- Closes the rear of a 159 cc single-cylinder engine and carries the rear ends of crankshaft and camshaft.
- Datum: crankshaft axis at the joint face. Places are x/z: x toward the carburettor, z up, y rearward.
- Crankcase: M6 bolts at −80/−58, 0/−93.5, 64/−76, 65/−12, 64/44, 29/68, −28/86, −102/50, −85/−4; 8 mm dowels round the first and fifth. The opening spans x −74 to 58, z −86 to 60, plus Ø92 round the camshaft and an oil bulge to x 71 at z −57.
- Crankshaft bearing: 52 × 15, y 1.5 to 16.5, with 0.2 end play.
- Camshaft, geared to the crankshaft: Ø12 journal at −50.3/37.9, thrust face y 2.8.
- Muffler: two M6 bolts at ±38/10, seats y 31.5.
- Oil switch: M16×1.5 at −36/−60, seat y 20.5.
- Cooling air needs a floor at z 58.5, x −76 to 60, out to y 31.
- Firing puts 4.6 kN on the bearing, downward. Hot oil inside.
- 30,000 yearly.

Bearing seats, bosses and an air shelf on one thin wall call for a die casting, here in A380 aluminium.

- **Shell.** The wall is 3.5 mm thick inside a rim 13 mm deep, which carries the nine bolts.
- **Main bearing.** 4.6 kN on 52 by 15 mm is 5.9 MPa. The boss has 4 mm of metal round the bearing, and six ribs spread its load into the wall. Its bore is blind, so this end needs no shaft seal. It is 15.2 mm deep for a 15 mm bearing, which gives the end play.
- **Camshaft.** It runs directly in a reamed bore, with 4 mm of metal round it.
- **Machining.** Joint, bearing seat and cam bore are cut in one set-up. The two shafts are 63 mm apart and geared together, so an error between set-ups would go straight into the gears' mesh.
- **Outside.** Two posts carry the muffler's bolts, a boss takes the oil switch, and a cast shelf forms the air's floor, which saves a separate sheet part.

CAD program (CadQuery, mm):

```python
"""Crankcase cover. The origin lies on the crankshaft's axis, 48.5 ahead of the joint face: take 48.5 off each y here to get the brief's."""

import math
import cadquery as cq


def polar(r, angle, at=(0, 0)):
    return at[0] + r * math.cos(math.radians(angle)), at[1] + r * math.sin(math.radians(angle))


CAST_DRAFT = 1.5
ROOT_R = 0.8  # at the roots of ribs, fins and bosses
STOCK = 0.5
LEAD_IN = 0.5  # chamfer at the mouth of a seat and the end of a shaft
PITCH = {3: 0.5, 4: 0.7, 5: 0.8, 6: 1, 8: 1.25}
TAP_DRILL = {3: 2.5, 4: 3.3, 5: 4.2, 6: 5, 8: 6.8}
CLEAR = {3: 3.4, 3.5: 3.9, 4: 4.5, 4.2: 4.6, 5: 5.5, 6: 6.6, 8: 9}  # clearance hole for each screw
SEAM = 0.4
FAR = 300  # well beyond the part
BEARING_D = 52
BEARING_W = 15
BEARING_SEATS, CRANK_FLOAT = (BEARING_D - 0.024, BEARING_D + 0.01), 0.2  # N7 in the crankcase, which is warmed to take the shaft with its bearings; H6, a push fit, in the cover; end play
BEARING_Y = (-28, 50)  # inner faces
BEARING_RELIEF = 45
BOSS_Y = (-47, 70)  # outer faces of the bearings' bosses
CASE_WALL, CASE_Y = 4, (-41, 48)
CASE_ROOM = (-74, -86, 58, 60)  # x0, z0, x1, z1
GASKET_T = 0.5
CASE_JOINT = [(0, -91.3, 0), (62, -90, 14), (62, 64, 8), (47, 64.5, 8), (9, 93.5, 10), (0, 93.7, 0), (-101, 91.7, 48), (-101, 18, 40), (-78, -5, 8), (-78, -90, 14)]  # x, z, radius
COVER_BOLTS = [(-80, -58), (0, -93.5), (64, -76), (65, -12), (64, 44), (29, 68), (-28, 86), (-102, 50), (-85, -4)]
CASE_COVER_T = 13
PAN_BOLTS, PAN_Y = [(-38, 10), (38, 10)], 80
MODULE = 1.5
TEETH = (28, 56)
CAM_ANGLE = 143  # from +x, toward +z
CAM_AT = polar(MODULE * sum(TEETH) / 2, CAM_ANGLE)
GEAR_ROOM = 92
CAM_JOURNAL = 12
CAM_Y = (-26, 51.3)
CAM_BORE_L = 13
CASE_DOWELS, CASE_DOWEL = COVER_BOLTS[:5:4], (6.4, 8, 8)  # sleeves round two bolts: bore, outside, length
OIL_WAY, OIL_WAY_D = ((CASE_ROOM[2] + 2, -57), (CASE_ROOM[2] - 5, -38)), (22, 16)  # the sump bulges out to meet the filler
OIL_SWITCH_AT = (-36, -60)
OIL_SWITCH_Y = 69
OIL_SWITCH_BOSS = 25
SHROUD_X = (-76, 60)
SHELF_Z = 58.5


def level(y):
    """A workplane across Y, drawn in (x, z); its normal is -y."""
    return cq.Workplane("XZ", origin=(0, y, 0))


def outline(work, corners, r=0):
    """A wire through corners (u, v) or (u, v, radius); r rounds those that name no radius."""
    spots, ends = [cq.Vector(c[0], c[1]) for c in corners], []
    for k, (here, corner) in enumerate(zip(spots, corners)):
        radius = corner[2] if len(corner) > 2 else r
        if radius <= 0:
            ends.append((here, None, here))
            continue
        back, on = (spots[k - 1] - here).normalized(), (spots[(k + 1) % len(spots)] - here).normalized()
        half = math.acos(back.dot(on)) / 2
        leg = radius / math.tan(half)
        ends.append((here + back * leg, here + (back + on).normalized() * (radius / math.sin(half) - radius), here + on * leg))
    work = work.moveTo(ends[0][2].x, ends[0][2].y)
    for start, middle, end in ends[1:] + ends[:1]:
        work = work.lineTo(start.x, start.y)
        if middle is not None:
            work = work.threePointArc((middle.x, middle.y), (end.x, end.y))
    return work.close()


def oblong(work, u0, v0, u1, v1, r=0):
    return outline(work, [(u0, v0), (u1, v0), (u1, v1), (u0, v1)], r)


def link(work, a, b, d, d_b=None):
    """Two circles and the tangents between them."""
    ra, rb = d / 2, (d_b or d) / 2
    way, spread = math.degrees(math.atan2(b[1] - a[1], b[0] - a[0])), math.degrees(math.acos((ra - rb) / math.dist(a, b)))
    round_a = [polar(ra, way + turn, a) for turn in (spread, 180, -spread)]
    round_b = [polar(rb, way + turn, b) for turn in (-spread, 0, spread)]
    return (
        work.moveTo(*round_a[0])
        .threePointArc(round_a[1], round_a[2])
        .lineTo(*round_b[0])
        .threePointArc(round_b[1], round_b[2])
        .close()
    )


def spun(profile, at=(0, 0)):
    """A profile (radius, y[, corner radius]) revolved about the Y axis through at."""
    return outline(cq.Workplane("XY", origin=(at[0], 0, at[1])), profile).revolve(360, (0, 0, 0), (0, 1, 0))


def stepped(start, *steps):
    """The profile of a shaft that begins at start and has steps (diameter, end)."""
    profile = [(0, start)]
    for d, end in steps:
        profile += [(d / 2, profile[-1][1]), (d / 2, end)]
    return [*profile, (0, profile[-1][1])]


face = CASE_Y[1] + GASKET_T
cast_face = face - STOCK
top, boss, end = face + CASE_COVER_T, BEARING_D / 2 + CASE_WALL, BOSS_Y[1]
floor, cam_boss = top - 3.5, CAM_JOURNAL / 2 + CASE_WALL

# The outline at which crankcase and cover meet, with a boss at each bolt
cover = outline(level(cast_face), CASE_JOINT).extrude(cast_face - top, taper=CAST_DRAFT)
cover = cover.union(
    link(level(cast_face), *OIL_WAY, *(d + 2 * CASE_WALL for d in OIL_WAY_D)).extrude(cast_face - top, taper=CAST_DRAFT)
)
for x, z in COVER_BOLTS[:-1]:
    root = (x - math.copysign(9, x), z) if x else (x, z + 6)
    cover = cover.union(link(level(cast_face), (x, z), root, 13, 14).extrude(cast_face - top, taper=CAST_DRAFT))
# the last boss meets the sloping edge with its round side
cover = cover.union(
    link(level(cast_face), COVER_BOLTS[-1], (-76.2778, -8.9923), 13, 4).extrude(cast_face - top, taper=CAST_DRAFT)
)

# Ribs and the oil switch's boss, with rounded roots
for k in range(6):
    angle = CAM_ANGLE + k * 60
    cover = cover.union(link(level(top), polar(boss - 2, angle), polar(50, angle), 3.4).extrude(-5, taper=3))
cover = cover.union(
    level(top).pushPoints([OIL_SWITCH_AT]).circle(OIL_SWITCH_BOSS / 2).extrude(top - OIL_SWITCH_Y, taper=3)
)
deck = cover.faces("|Y").filter(lambda f: abs(f.Center().y - top) < 1e-3).val()
cover = cover.newObject([e for wire in deck.innerWires() for e in wire.Edges()]).fillet(ROOT_R)

# Shelf and the posts for the muffler's bolts
cover = cover.union(
    oblong(level(top), SHROUD_X[0], SHELF_Z - 3.6, SHROUD_X[1], SHELF_Z, 1.2).extrude(top - (PAN_Y - SEAM), taper=2)
)
for at in PAN_BOLTS:
    cover = cover.union(link(level(top), at, (0.7 * at[0], 0.7 * at[1]), 13, 6).extrude(top - (end - 3), taper=2))
    cover = cover.union(level(end - 3).pushPoints([at]).circle(12.5 / 2).extrude(end - 3 - PAN_Y, taper=2))

# The room inside that outline: sump, crank room and timing gear
room = (
    oblong(level(cast_face), *CASE_ROOM, 10)
    .extrude(cast_face - floor, taper=3)
    .union(level(cast_face).pushPoints([CAM_AT]).circle(GEAR_ROOM / 2).extrude(cast_face - floor, taper=3))
    .union(link(level(cast_face), *OIL_WAY, *OIL_WAY_D).extrude(cast_face - floor, taper=3))
    .faces(">Y")
    .edges()
    .fillet(2 * ROOT_R)
)
cover = cover.cut(room)

# What is cored out of the flange behind the barrel
hollow_floor = cast_face + 5.5
depth = top - hollow_floor
spread = 2 * depth * math.tan(math.radians(3))  # the walls left standing are thicker at the floor
hollow = oblong(level(top), -78, CASE_ROOM[3] + 4, 44, FAR).extrude(depth, taper=3)
hollow = hollow.cut(
    level(hollow_floor).pushPoints([CAM_AT]).circle((GEAR_ROOM + 7 + spread) / 2).extrude(-depth, taper=3)
)
for at in COVER_BOLTS[5:7]:
    hollow = hollow.cut(
        link(level(hollow_floor), at, (at[0] - 5, CAM_AT[1]), 13 + spread).extrude(-depth, taper=3)
    )
cover = cover.cut(hollow)

# Bosses of the crankshaft's and camshaft's bearings
cover = cover.union(
    spun([(0, BEARING_Y[1]), (boss, BEARING_Y[1], 1), (boss + 0.5, floor), (boss + 0.5, top), (boss, end, 2), (0, end)])
)
cover = cover.union(
    spun(
        [(0, CAM_Y[1] - STOCK), (cam_boss, CAM_Y[1] - STOCK), (cam_boss + 0.4, floor), (cam_boss + 0.4, top), (cam_boss, CAM_Y[1] + 17, 2), (0, CAM_Y[1] + 17)],
        CAM_AT,
    )
)

# cored holes
cover = cover.cut(level(floor).pushPoints(PAN_BOLTS).circle(7 / 2).extrude(floor - (top + 0.5), taper=5))

# machined holes and seats
cover = cover.cut(level(face).rect(FAR, FAR).extrude(face))
seat_r, seat_floor = BEARING_SEATS[1] / 2, BEARING_Y[1] + BEARING_W + CRANK_FLOAT
cover = cover.cut(
    spun(
        [
            (0, BEARING_Y[1]),
            (seat_r + LEAD_IN, BEARING_Y[1]),
            (seat_r, BEARING_Y[1] + LEAD_IN),
            (seat_r, seat_floor),
            (BEARING_RELIEF / 2, seat_floor),
            (BEARING_RELIEF / 2, seat_floor + 1),
            (0, seat_floor + 1),
        ]
    )
)
# A thrust face, and the reamed bearing behind it
cover = cover.cut(
    spun(
        stepped(
            CAM_Y[1] - 1,
            (CAM_JOURNAL + 10, CAM_Y[1]),
            (CAM_JOURNAL, CAM_Y[1] + CAM_BORE_L - 0.5),
            (CAM_JOURNAL - 0.5, CAM_Y[1] + CAM_BORE_L),
        ),
        CAM_AT,
    )
)
cover = cover.cut(level(face).pushPoints(COVER_BOLTS).circle(CLEAR[6] / 2).extrude(face - PAN_Y))
cover = cover.cut(level(face).pushPoints(CASE_DOWELS).circle((CASE_DOWEL[1] + 0.03) / 2).extrude(-5.5))
# Blind threads, drilled two pitches deeper
for at in PAN_BOLTS:
    cover = cover.cut(spun(stepped(PAN_Y, (6, PAN_Y - 12), (TAP_DRILL[6], PAN_Y - 12 - 2 * PITCH[6])), at))
cover = cover.cut(level(face).pushPoints([OIL_SWITCH_AT]).circle(16 / 2).extrude(face - OIL_SWITCH_Y))

result = cover
```
